- Carries one motor of a small FPV quadcopter, which flies free on its own battery. The same part should fit all four corners.
- Datum: centre of the frame; x outward, y aft, given for the rear left corner.
- Motor axis at (53.6, 35.9). The motor fixes with four M2 screws on a 9 mm circle; some motors use a 12 mm circle. A shaft clip about 4 mm across sits in the middle.
- Two M3 screws, at (14, 22.8) and (6, 19.5), clamp it between flat plates that end about 37 mm from the motor axis.
- The opposite arm meets it at x = 0. A locating block has its face at y 12.77, from x 3 to about 7, with a 45° point whose flanks meet at (0, 15.77).
- Thrust is 2.5 N upward at the motor; knocks happen.
- Cheap to replace: 2,000 a year, used indoors.

Thrust bends the arm most at the edge of the clamp. With 3 mm of phenolic laminate, 11 mm wide there, the stress is 2.5 × 37 / (11 × 3²/6) = 5.6 MPa. The material breaks at about 130 MPa, so thrust is no problem, but a blow of about 58 N breaks such an arm. That is too weak for an arm that flies free and gets knocked, so phenolic will do only for a frame on display. This arm is therefore cut from 3 mm carbon and epoxy sheet, 0/90 lay-up, with one fibre direction along the arm: at 600 MPa in bending it takes about 270 N.

The shank narrows to 8.4 mm toward the motor, as the bending moment falls. The root is cut to lie 0.03 mm from the opposite arm and from the block, so they limit its swing. The clamp holes are 3.1 mm, close on their screws.

The motor pad is symmetric about the arm, and the clamp holes have lead-ins on both faces. Turned over, the same part therefore fits the other hand. The outer two motor openings are slots that reach the 12 mm circle, so a larger motor can be held by two screws. Routing cuts it all from flat sheet.

The model, in FreeCAD:

```python
"""Arm. One arm serves all four corners: two of them are turned over."""

import FreeCAD as App
import Part
from FreeCAD import Vector
from math import cos, radians, sin, tan

ARM = 3.0                       # carbon and epoxy sheet, 0/90 lay-up, fibres along and across the arm
BUTT = 0.03                     # gap between the arm roots and the locating block: they bear on each other before the screws do
EDGE_CHAMFER = 0.3              # round the outline, on both faces
M2_CLEAR = 2.1
ARM_HOLE = 3.1                  # close on the two M3 screws that aim an arm
LEAD_IN = 0.3
MIDDLE_POST = (14, 22.8)
ARM_SCREW = (6, 19.5)
ARM_ANGLE = 18.3
ARM_REACH = 41.7                # outer clamp screw, at MIDDLE_POST, to motor axis
MOTOR_RELIEF = 4.4              # clears the motor's shaft clip
MOTOR_CIRCLES = (9, 12)         # 4 x M2 on the 9 mm motor circle; the two slots reach the 12 mm circle
ROOT_Y = 12.8                   # where the arm roots bear on the locating block
TONGUE = 3.0                    # the block's 45° point between two roots


def on_arm(x, y, *radius):
    """A place in the frame as the rear left arm has it: from the motor axis, along the arm and across it."""
    a, dx, dy = radians(ARM_ANGLE), x - MIDDLE_POST[0], y - MIDDLE_POST[1]
    return (dx * cos(a) + dy * sin(a) - ARM_REACH, dy * cos(a) - dx * sin(a), *radius)


ROOT_HOLES = [on_arm(*MIDDLE_POST), on_arm(*ARM_SCREW)]
PAD = [(-11.5, 3.9, 18), (-3.6, 7.9, 2.7), (-0.9, 6.8, 2.8), (9.9, 10.3, 2.9), (11.7, 7, 1.5)]
ARM_ROOT = [(BUTT / 2, 25.2, 0.5), (BUTT / 2, ROOT_Y + TONGUE, 0.5), (TONGUE + BUTT / 2, ROOT_Y, 1.5), (11, ROOT_Y, 1)]
ARM_EDGE = [*(on_arm(*corner) for corner in ARM_ROOT), on_arm(20.6, 19.2, 30), *((x, -y, r) for x, y, r in PAD), (5.6, 0, 5), *reversed(PAD)]


def rounded(corners):
    """A face inside straight lines, with a radius at each corner."""
    points = [Vector(x, y, 0) for x, y, r in corners]
    arcs = []
    for i, p in enumerate(points):
        r = corners[i][2]
        back = (points[i - 1] - p).normalize()
        ahead = (points[(i + 1) % len(points)] - p).normalize()
        half = back.getAngle(ahead) / 2
        middle = (back + ahead).normalize() * (r / sin(half) - r)
        arcs.append((p + back * (r / tan(half)), p + middle, p + ahead * (r / tan(half))))
    edges = []
    for i, arc in enumerate(arcs):
        edges.append(Part.Arc(*arc).toShape())
        edges.append(Part.LineSegment(arc[2], arcs[(i + 1) % len(arcs)][0]).toShape())
    return Part.Face(Part.Wire(edges))


def rims(piece):
    """The edges round the two faces of a flat piece."""
    return [e for e in piece.Edges if e.BoundBox.ZLength < ARM / 2]


def slot(start, end, width):
    """A slot through the arm, along x between two end centres."""
    r = width / 2
    a, b = Vector(start, -r, 0), Vector(end, -r, 0)
    c, d = Vector(end, r, 0), Vector(start, r, 0)
    edges = [
        Part.LineSegment(a, b).toShape(),
        Part.Arc(b, Vector(end + r, 0, 0), c).toShape(),
        Part.LineSegment(c, d).toShape(),
        Part.Arc(d, Vector(start - r, 0, 0), a).toShape(),
    ]
    return Part.Face(Part.Wire(edges)).extrude(Vector(0, 0, ARM))


def led_in_hole(x, y, d):
    """A hole with a chamfer at each mouth that its screw or nut comes in by"""
    r = d / 2
    hole = Part.makeCylinder(r, ARM, Vector(x, y, 0))
    bottom = Part.makeCone(r + LEAD_IN, r, LEAD_IN, Vector(x, y, 0))
    top = Part.makeCone(r, r + LEAD_IN, LEAD_IN, Vector(x, y, ARM - LEAD_IN))
    return hole.fuse([bottom, top])


small, large = (d / 2 for d in MOTOR_CIRCLES)
arm = rounded(ARM_EDGE).extrude(Vector(0, 0, ARM))
arm = arm.makeChamfer(EDGE_CHAMFER, rims(arm))

holes = [Part.makeCylinder(MOTOR_RELIEF / 2, ARM)]
for angle in (-45, 45):
    holes.append(slot(small, large, M2_CLEAR).rotated(Vector(0, 0, 0), Vector(0, 0, 1), angle))
for angle in (135, 225):
    a = radians(angle)
    holes.append(Part.makeCylinder(M2_CLEAR / 2, ARM, Vector(small * cos(a), small * sin(a), 0)))
for x, y in ROOT_HOLES:
    holes.append(led_in_hole(x, y, ARM_HOLE))

result = arm.cut(holes)
Part.show(result)
```
